Disinfectant mist rises through an upright pipe on a robot and has to be shared among four outlets. This cap closes the pipe and holds the outlets. Datum: the pipe's axis at its top end.
- Pipe: PVC, 75 mm outside, 2 mm wall.
- Outlets: four PVC sleeves, 29.9 mm outside, on the diagonals (45°, 135°, 225°, 315°), rising 14°. Their axes meet on the pipe's axis, 8 mm above its end, and their inner ends are 34 mm from that point.
- Each sleeve carries a nozzle whose tip is 189 mm from the same point. A passer-by may push with 20 N.
- Joints are permanent and mist-tight; drops that settle inside should run back down the pipe.
- Mist of hypochlorous acid or hydrogen peroxide. 500 a year, in full view.

Pipe and sleeves are PVC, so a PVC cap can be joined to both with solvent cement. I mould it, but as a plain round cup. Four slanting holes in the mould would need four slides, which 500 a year doesn't justify. The 30 mm holes are drilled afterwards in an indexing jig, and leave 0.1 mm for the cement.

A socket 16 mm deep takes the pipe, which stops against a small shoulder. The cap is 82 mm across at the foot, so the wall round the socket is a little over 3 mm. Above it the wall is about 4 mm, which gives the sleeves more to hold on to. Inside and outside taper slightly toward the top, so the cap leaves the mould.

The height of 59 mm follows from the holes. They start just above the socket's shoulder and end below the rounded top edge, so neither joint is cut into. The roof is about 3 mm thick and slopes slightly down to its edge.

The model, in build123d:

```python
"""Nozzle cap. z = 0 is its foot; the pipe's top end, the brief's datum, is at z = 16."""

from build123d import *

WALL = 3
COLUMN_D = 75
CAP_D, CAP_H, CAP_SOCKET, SLEEVE_D, SLEEVE_ROOT = 82, 59, 16, 30, 34
NOZZLE_RISE = 14
NOZZLE_Z = 24
NOZZLE_MOUTH = 60
NOZZLE_WAYS = (45, 135, 225, 315)
NOZZLES = [Pos(0, 0, NOZZLE_Z) * Rot(0, 0, way) * Rot(0, 90 - NOZZLE_RISE, 0) for way in NOZZLE_WAYS]
CUT = Mode.SUBTRACT
ON_BASE = (Align.CENTER, Align.CENTER, Align.MIN)


def pins(d, places, start, end, plane=Plane.XY, mode=Mode.ADD):
    with Locations(*[plane.location * Pos(u, v, min(start, end)) for u, v in places]):
        Cylinder(d / 2, abs(end - start), align=ON_BASE, mode=mode)


def holes(d, places, start, end, plane=Plane.XY):
    pins(d, places, start, end, plane, CUT)


def outline(points, plane=Plane.XY):
    """A polygon; a third number rounds that corner."""
    with BuildSketch(plane) as shape:
        turn = sum(a[0] * b[1] - b[0] * a[1] for a, b in zip(points, [*points[1:], points[0]]))
        Polygon(*[p[:2] for p in (points if turn > 0 else points[::-1])], align=None)
        for p in points:
            if len(p) > 2:
                fillet(shape.vertices().sort_by_distance((*p[:2], 0))[0], p[2])
    return shape.sketch


def turned(points, mode=Mode.ADD):
    revolve(outline(points, Plane.XZ), Axis.Z, mode=mode)


CENTRE = [(0, 0)]
SOCKET_R = COLUMN_D / 2 + 0.05
CAP_ROOM = [(SOCKET_R + 0.2, 0), (SOCKET_R, CAP_SOCKET), (SOCKET_R - 0.6, CAP_SOCKET), (SOCKET_R - 1.35, CAP_H - 4.6, 0.8), (0, CAP_H - WALL)]
CAP_OUTSIDE = [(0, CAP_H), (6, CAP_H), (CAP_D / 2 - 0.6, CAP_H - 2, 4.5), (CAP_D / 2, 0)]


def cap_moulding():
    with BuildPart() as part:
        turned(CAP_ROOM + CAP_OUTSIDE)
    return part.part


with BuildPart() as part:
    add(cap_moulding())
    for place in NOZZLES:
        holes(SLEEVE_D, CENTRE, SLEEVE_ROOT - 6, NOZZLE_MOUTH, Plane(place))

result = part.part
```
